A chain case is closed by a thin sheet cover on a foam gasket. The case's steel band is too thin to take screws in its edge, so we need something inside it for the cover to screw to.

Datum: the wheel axis, and the band's open edge. Inside, the band is a U of 112 mm radius whose legs rise to 144 mm above the axis, then turn outward, with 9 mm corners, to 212 mm on each side. The cover has seven M6 screws: at (±160, 152), at (±104, 55), and on a 104 mm radius at 210, 270 and 330 degrees.

The gasket is 3 mm thick and must be pressed to 2 mm as the cover meets the band's edge. At assembly a sprocket of 206 mm diameter comes in above the U and is lowered into it, with its teeth 9.5 mm behind the band's edge. Its hub, 110 mm across, sticks out through the opening. 160 a year.

One flat frame can carry all seven threads and support the gasket without a break. I laser-cut it from 6 mm S235 and weld it inside the band, 2 mm below the edge, so the cover stops on the band with the gasket pressed correctly.

Six millimetres gives an M6 screw six turns of thread. The back of the frame then lies 8 mm behind the edge, which lets the sprocket's teeth pass with 1.5 mm to spare.

The strip is 16 mm wide, with the screws on its middle line. It leaves an opening 192 mm wide: too narrow for the sprocket to go straight in, but ample for its hub as it is lowered. The outline follows the band, with the same 9 mm corners, and runs out along both shoulders to 212 mm.

The model, in FreeCAD:

```python
"""Case rim. Welded inside the band, and tapped for the cover's seven screws.

y is up, and the wheel axis passes through x = 0, y = 270. The face under the gasket lies on z = 0, 2 mm inside the band's edge; z runs on into the case.
"""

import math
import FreeCAD as App
import Part
from FreeCAD import Vector

SIDES = (-1, 1)


def sin(a):
    return math.sin(math.radians(a))


def cos(a):
    return math.cos(math.radians(a))


def polar(r, a):
    return r * cos(a), r * sin(a)


def around(at, points):
    return [(at[0] + x, at[1] + y) for x, y in points]


def both_sides(half):
    """A closed outline from its half at +x."""
    return [*half, *[(-x, y) for x, y in reversed(half)]]


TYRE_R = 270
CASE_HALF = 212
SHOULDER_Z = 410
BAND_R, BAND_T = 112, 4
SHOULDER_TOP = SHOULDER_Z + BAND_T
CASE_RIM_W = 16
CASE_RIM_T = 6
CASE_SCREW_R = BAND_R - CASE_RIM_W / 2
CASE_SCREWS = [*both_sides([(160, SHOULDER_TOP + CASE_RIM_W / 2), (CASE_SCREW_R, 325)]), *around((0, TYRE_R), [polar(CASE_SCREW_R, a) for a in (210, 270, 330)])]


def holes(points, d, depth):
    """Round holes up from z = 0, as solids to cut."""
    return [Part.makeCylinder(d / 2, depth, Vector(x, y, 0)) for x, y in points]


def line(a, b):
    return Part.LineSegment(Vector(*a, 0), Vector(*b, 0)).toShape()


def arc(a, b, c):
    return Part.Arc(Vector(*a, 0), Vector(*b, 0), Vector(*c, 0)).toShape()


def case_frame(half, top):
    """The edge of the chain case inside its band, out to half and up to top, as a face."""
    inner = BAND_R - CASE_RIM_W
    fillet = 5 + BAND_T
    x, y = BAND_R + fillet, SHOULDER_TOP - fillet  # centre of the shoulder's fillet
    outer_arc, inner_arc = [arc((-r, TYRE_R), (0, TYRE_R - r), (r, TYRE_R)) for r in (BAND_R, inner)]
    left, right = [
        [
            line((s * BAND_R, TYRE_R), (s * BAND_R, y)),
            arc((s * BAND_R, y), (s * (x - fillet * cos(45)), y + fillet * sin(45)), (s * x, SHOULDER_TOP)),
            line((s * x, SHOULDER_TOP), (s * half, SHOULDER_TOP)),
            line((s * half, SHOULDER_TOP), (s * half, top)),
            line((s * half, top), (s * inner, top)),
            line((s * inner, top), (s * inner, TYRE_R)),
        ]
        for s in SIDES
    ]
    return Part.Face(Part.Wire([outer_arc, *right, inner_arc, *reversed(left)]))


rim = case_frame(CASE_HALF, SHOULDER_TOP + CASE_RIM_W).extrude(Vector(0, 0, CASE_RIM_T))
rim = rim.cut(holes(CASE_SCREWS, 6, CASE_RIM_T))

result = rim
Part.show(result)
```
